We need the seal between a sheet steel control box and its cover. The box hangs upright outdoors, and rain and dirt must stay out of the mains parts inside.

All sizes are in mm from the middle of the cover. The box's rim measures 185 x 103 outside. Its left and right sides have flat lips that reach 17.75 inward. Along the top and bottom there is only the bare edge of the 1.5 sheet.

Four M3 screws at (±82, ±40) draw the cover down onto spacers 6 in diameter and 2 high, so the gap is always 2. A display on the cover reaches back through the gap between x = -74 and x = -58, y = 4 and y = 18, and must stay free.

One per machine, 150 a year.

The gap is fixed at 2 mm by the spacers, so the gasket only has to be thicker than that. It is closed-cell EPDM foam, 3 mm thick, squeezed by a third. Closed cells don't soak up rain, and soft foam needs little force from four M3 screws.

It is one laser-cut frame of 185 x 103 mm without joints. The side strips are 17 mm wide and lie wholly on the lips. They end at x = -75.5, 1.5 mm clear of the display.

At top and bottom the strips are 7 mm wide, although the sheet's edge under them is only 1.5. A strip as narrow as that edge would be half as wide as it is thick, and would tip off it.

The screw holes are 6.2 mm, so the frame drops over the 6 mm spacers and closes round them.

CAD program (OpenSCAD, mm):

```openscad
// Box gasket.

$fn = 96;

BOX_W = 185;
BOX_H = 103;
BOX_GAP = 2;
BOX_LIP = 17;
FOAM_FREE = 1.5;  // foam gaskets are cut so many times as thick as their gap, which shims round the screws keep
BOX_SCREWS = [for (x = [-82, 82], y = [-40, 40]) [x, y]];

x = BOX_W / 2;
y = BOX_H / 2;
thickness = FOAM_FREE * BOX_GAP;

module oblong(x0, x1, y0, y1, r) {
    translate([x0 + r, y0 + r])
        offset(r = r)
            square([x1 - x0 - 2 * r, y1 - y0 - 2 * r]);
}

linear_extrude(thickness)
    difference() {
        oblong(-x, x, -y, y, 2);
        oblong(BOX_LIP - x, x - BOX_LIP, 7 - y, y - 7, 5);
        for (p = BOX_SCREWS)
            translate(p)
                circle(d = 6.2);
    }
```
